Please design a propeller blade for a spraying drone. The rotor turns anticlockwise seen from above and has two such blades; we need 1,600 a year.

Each blade swings on an upright pivot 40 mm from the rotor's axis, so that it can fold, and spinning pulls it straight. The pivot's aluminium bush is 28 mm across, 16 mm high and 14 mm inside, with a groove 2 mm wide and 0.5 mm deep round its middle. The blade is fixed to it for good, between flat washers on its two faces.

In hover a blade lifts 66 N at 3,200 rpm, at peak 112 N at about 4,150 rpm. The motor gives a rotor 5.5 N m continuously. The next rotor's axis is 1,245 mm away, so stay within 560 mm of your own. Sun, pesticide, water and the odd stalk are part of the job.

Spin loads this blade more than lift. At about 160 g with its bush, centred 185 mm from the axis, it pulls with 0.16 x 0.185 x 435² = 5.6 kN at peak.

I mould it in PA6-GF30 round the bush. The gate is at the root, so the fibres lie along the pull, and the bush's groove keys it. The eye is 40 mm across: 2 x 6 x 16 = 192 mm² carry 29 MPa on average. The local peak is estimated at 60, so a pull test must confirm it.

Large slow blades save power, so it reaches 468 mm from the pivot, 508 from the axis. They cost torque, though: a rotor takes about 5.3 N m in hover, just under the motor's 5.5, so the blade mustn't grow longer. The chord is up to 79 mm, and the pitch falls from 17° to 5° at the tip. The profile is thickest in its front third, which keeps the mass forward against flutter.

A solid root would mould with voids. Four 2.4 mm slits from below thin it; they run along the pull and grow shallower outward.

CAD program (build123d, mm):

```python
"""Anticlockwise blade. The origin is on the pivot's axis, 40 mm from the rotor's, at half the bush's height; X points to the tip and Z up."""

import functools
import math
from build123d import *

def tan(degrees):
    return math.tan(math.radians(degrees))


DRAFT = 1
LEAD_IN = 0.5
ROOT_D = 40
ROOT_T = 16
PIVOT_D = 14
BLADE_ROWS = [(4, 17.5, -17.5, 0, 15.6, 13), (22, 17.5, -19, 3, 13.6, 5.6), (42, 18, -30, 12, 10.4, 2), (62, 20, -41, 16, 7.7, 1),
              (90, 23, -49, 17, 6.5, 0.8), (125, 24, -52, 15, 6.4, 0.8), (175, 22, -45, 12, 6.4, 0.8), (240, 19, -37, 9, 6.2, 0.8),
              (310, 17, -32, 7, 5.4, 0.8), (380, 15, -27, 5.5, 4, 0.8), (430, 13, -23, 5, 3, 0.8), (452, 11, -18, 5, 2.4, 0.8),
              (463, 9, -11, 5, 2, 0.8), (468, 7, -4, 5, 1.6, 0.8)]
BLADE_BUSH_D, BUSH_KEY_W, BUSH_KEY_DEPTH, GATE_X = 28, 2, 0.5, -19.7  # the bush is moulded in; the gate lies on a flat of the eye
SLIT_W, SLIT_DRAFT, SLIT_SKIN, SLIT_RAMP = 2.4, 0.6, 2.8, 1  # slits under the root keep it from voids; they lie along the pull and grow shallow outward
SLITS = [(11.7, 11, 86), (3.9, 15, 90), (-3.9, 15, 82), (-11.7, 11, 54)]  # across, from, to
BLADE_NECK = 62  # the section is symmetric at the root, and an aerofoil from here on


def bore(d, places, depth=None):
    """Holes along Z of each place: right through, or that deep on each side of it."""
    with Locations(*places):
        Cylinder(d / 2, 2 * (depth or 500), mode=Mode.SUBTRACT)


def revolved(outline, mode=Mode.ADD):
    """Turns an outline of (radius, z) about Z."""
    with BuildSketch(Plane.XZ) as half:
        Polygon(*outline, align=None)
    revolve(half.sketch, Axis.Z, mode=mode)


AEROFOIL = [(0.04, 0.46, 0.2), (0.12, 0.7, 0.27), (0.28, 0.77, 0.23), (0.55, 0.55, 0.03), (0.8, 0.25, -0.07)]


@functools.cache
def blade_loft():
    with BuildPart() as part:
        for x, lead, trail, pitch, thick, land in BLADE_ROWS:
            even = max(0, 1 - x / BLADE_NECK)

            def side(way):
                inner = [(share, (up if way > 0 else down) * (1 - even) + even * (up + down) / 2) for share, up, down in AEROFOIL]
                chord = [(lead + (trail - lead) * share, part) for share, part in [(0, 0), *inner, (1, 0)]]
                return [(y, y * tan(pitch) + way * (land / 2 + (thick - land) * rise)) for y, rise in chord]

            with BuildSketch(Plane.YZ.offset(x)):
                with BuildLine():
                    top, bottom = side(1), side(-1)
                    Spline(*top)
                    Line(top[-1], bottom[-1])
                    Spline(*bottom[::-1])
                    Line(bottom[0], top[0])
                make_face()
        loft()
    return part.part


BLADE_BUSH = [(PIVOT_D / 2, LEAD_IN - ROOT_T / 2), (PIVOT_D / 2 + LEAD_IN, -ROOT_T / 2), (BLADE_BUSH_D / 2, -ROOT_T / 2), (BLADE_BUSH_D / 2, -BUSH_KEY_W / 2), (BLADE_BUSH_D / 2 - BUSH_KEY_DEPTH, -BUSH_KEY_W / 2)]


def make_blade_bush():
    """The blade is moulded round it, and keyed in its groove."""
    with BuildPart() as bush:
        revolved([*BLADE_BUSH, *((radius, -z) for radius, z in BLADE_BUSH[::-1])])
    return bush.part


@functools.cache
def blade_slits():
    """Their floor follows the blade's upper face."""
    upper = blade_loft().faces().sort_by(SortBy.AREA)[-2:].sort_by(Axis.Z)[-1]
    with BuildPart() as slits:
        with BuildSketch(Plane.XY.offset(-ROOT_T / 2 - 1)):
            for y, start, end in SLITS:
                with Locations(((start + end) / 2, y)):
                    SlotOverall(end - start, SLIT_W)
        extrude(amount=ROOT_T, taper=SLIT_DRAFT)
        split(bisect_by=Location((0, 0, -SLIT_SKIN), (0, SLIT_RAMP, 0)) * upper, keep=Keep.BOTTOM)
    return slits.part


@functools.cache
def blade():
    """At peak thrust it pulls 5.6 kN, which is about 60 MPa at the eye and 40 in the neck."""
    with BuildPart() as part:
        add(blade_loft())
        with BuildSketch():
            Circle(ROOT_D / 2)
            split(bisect_by=Plane.YZ.offset(GATE_X))
        extrude(amount=ROOT_T / 2, both=True, taper=DRAFT)
        add([blade_slits(), make_blade_bush()], mode=Mode.SUBTRACT)
        bore(PIVOT_D + 4 * LEAD_IN, [(0, 0)])
    return part.part


result = blade()
```
